A breaker's drive must enter its gas tank, yet the mechanism outside has to come off without losing gas. So a short shaft stays in the tank for good, and the mechanism's shaft plugs into it.

Along the axis, from the tank wall's outer face (outward positive, mm):
- mechanism shaft, 25 mm thick, ending in a 10 mm tongue: 38 to 50
- ball bearing 25 × 47 × 12: 19 to 31. The circlip in front of it leaves 36 mm free
- two lip seals for 25 mm: 2 to 16
- plain bush, 25 mm bore: -1 to -16
- output crank, 22 mm bore, key 6 × 6 × 18: -18 to -38

With the breaker open, the tongue lies level and the crank's key points up. The shaft turns 40° with up to 50 N m, and the crank pulls sideways with 1.56 kN. It goes in from outside, through the seals. Life is 2,000 operations; 2,000 shafts a year.

The coupling has to part by a straight pull, so the outer end is a 32 mm head with a 10 mm slot, 12 mm deep. The tongue engages over 11 mm: 6 × 50,000 / (11 × 25²) = 44 MPa at its edges. The head passes through the 36 mm left by the circlip, and its shoulder locates the bearing. A circlip in a groove holds the bearing from behind, and another holds the crank.

The shank is 25 mm, ground where bearing, seals and bush run. It then steps down to 22 mm for the crank. The seals' lips thus pass over keyway and groove without touching them. But the 2 mm long taper that should spread them starts at 23.8 mm, above a sharp step, and lips for 25 mm must be met at 22.5 mm or less. As drawn, it starts 1.3 mm too thick, and the step can cut the lips and let gas out. So the shaft must go in with a smooth, round-nosed cap over its 22 mm end, 24 mm outside and pushed up to the step. It leads the lips onto the taper, and comes off inside the tank before the crank goes on. The crank sits right beside the bush, which takes its side pull.

Under the keyway 18.5 mm of steel is left: 16 × 50,000 / (π × 18.5³) = 40 MPa, which 42CrMo4 carries easily. The keyway stands at right angles to the slot. The shaft is turned from both ends, milled, then ground.

The part in build123d (millimetres):

```python
"""Stub shaft. Its slotted head takes the mechanism shaft's tongue; the seals run on its ground shank.

z runs outward along the axis, and z = 0 lies 136 mm outside the tank wall's outer face. With the breaker open, x points up.
"""

import math
from build123d import *

PLATE, GAP = 6, 70
REAR = -PLATE - GAP
BEARINGS = {"6001": (12, 28, 8), "6002": (15, 32, 9), "6004": (20, 42, 12), "6005": (25, 47, 12)}
SNAP_RINGS = {"6001": (26.7, 30.8, 0.85, 2), "6002": (30.15, 36.7, 1.1, 3), "6004": (39.75, 46.3, 1.1, 3), "6005": (44.6, 52.7, 1.1, 3)}  # ISO 464: groove, outside, thickness; the mechanism's bearing stands so far out of its rear plate, away from the tank
BEARING_BACK = REAR + SNAP_RINGS["6005"][3] - BEARINGS["6005"][2]
SLIP = 0.02
LATCH_D, ROCKER_D, SHAFT_D, MAIN_D = (BEARINGS[name][0] for name in ("6001", "6002", "6004", "6005"))  # shaft diameters in these bearings
KEYS = {3: (3, 1.8, 1.4), 4: (4, 2.5, 1.8), 6: (6, 3.5, 2.8), 8: (7, 4, 3.3)}  # DIN 6885 by width: height, depth in shaft, depth in hub
CIRCLIPS = {10: (1, 3.3, 1.8, 1.5, 9.6), 12: (1, 3.3, 1.8, 1.7, 11.5), 20: (1.2, 4, 2.6, 2, 19), 22: (1.2, 4.2, 2.8, 2, 21), 25: (1.2, 4.4, 3, 2, 23.9)}  # DIN 471: thickness, lug, back, hole, groove
OUTPUT_END = -178
OUTPUT_H = -174
OUTPUT_T = 20
HUB_D = 22
CENTRE_D = 4
UNDERCUT = (0.6, 1.5)
OUTPUT_KEY = (HUB_D, 6, 18, OUTPUT_H + OUTPUT_T / 2)
TONGUE, TONGUE_ROOT, TONGUE_END, COUPLING_D = 10, BEARING_BACK - 1, -98, 32
STUB_BEARING_H = -117
STUB_SHOULDER = STUB_BEARING_H + BEARINGS["6005"][2]
CUT = Mode.SUBTRACT


def profile(*points):
    """Half section (radius, z) to revolve."""
    with BuildSketch(Plane.XZ) as half:
        with BuildLine():
            Polyline(*points, close=True)
        make_face()
    return half.sketch


def stepped(start, *steps, bore=0, edge=0.5):
    """Half section of a turned piece: from z = start, (diameter, to z) for each step; both ends chamfered."""
    rise = math.copysign(edge, steps[-1][1] - start)
    points, z = [], start
    for d, end in steps:
        points += [(d / 2, z), (d / 2, end)]
        z = end
    if edge:
        points = [(points[0][0] - edge, start), (points[0][0], start + rise), *points[1:-1], (points[-1][0], z - rise), (points[-1][0] - edge, z)]
    return profile((bore / 2, start), *points, (bore / 2, z))


def block(x0, x1, y0, y1, z0, z1, mode=Mode.ADD):
    with Locations(((x0 + x1) / 2, (y0 + y1) / 2, (z0 + z1) / 2)):
        Box(abs(x1 - x0), abs(y1 - y0), abs(z1 - z0), mode=mode)


def bevel(d, face, length, edge):
    """Chamfer on a diameter round z, which runs from that face the way of length."""
    revolve(profile((d / 2 - edge, face), (d / 2 + edge, face), (d / 2 + edge, face + 2 * length)), Axis.Z, mode=CUT)


def key_seat(d, width, length, middle, depth=None):
    """Keyway along a shaft, open toward +x."""
    with BuildSketch(Plane((d / 2 - (depth or KEYS[width][1]), 0, middle), x_dir=(0, 0, 1), z_dir=(1, 0, 0))) as slot:
        SlotOverall(length, width)
    extrude(slot.sketch, 10, mode=CUT)


def groove(d, width, middle):
    """Groove round z, down to diameter d."""
    revolve(stepped(middle - width / 2, (d + 12, middle + width / 2), bore=d, edge=0), Axis.Z, mode=CUT)


def undercut(d, shoulder, side):
    """Relief for the grinding wheel, on that side (1 or -1) of a shoulder."""
    groove(d - UNDERCUT[0], UNDERCUT[1], shoulder + side * UNDERCUT[1] / 2)


def centre_hole(face, side):
    """60 degrees; side is the way (1 or -1) into the piece."""
    revolve(profile((0, face), (CENTRE_D / 2, face), (0, face + side * CENTRE_D / 2 * math.sqrt(3))), Axis.Z, mode=CUT)


def circlip_groove(size, face):
    """For a circlip that bears on the rear side of the face at that height."""
    groove(CIRCLIPS[size][4], CIRCLIPS[size][0] + 0.1, face - CIRCLIPS[size][0] / 2 - 0.05)


face, shoulder = TONGUE_ROOT - 1, OUTPUT_H + OUTPUT_T
with BuildPart() as shaft:
    revolve(stepped(face, (COUPLING_D, STUB_SHOULDER), (MAIN_D - SLIP, shoulder), (HUB_D - SLIP, OUTPUT_END), edge=1), Axis.Z)
    block(-TONGUE / 2, TONGUE / 2, -COUPLING_D, COUPLING_D, TONGUE_END - 1, face, CUT)
    undercut(MAIN_D, STUB_SHOULDER, -1)
    circlip_groove(MAIN_D, STUB_BEARING_H)
    bevel(MAIN_D, shoulder, 2, 0.6)  # leads the seals' lips on
    key_seat(*OUTPUT_KEY)
    circlip_groove(HUB_D, OUTPUT_H)
    centre_hole(OUTPUT_END, 1)

result = shaft.part
```
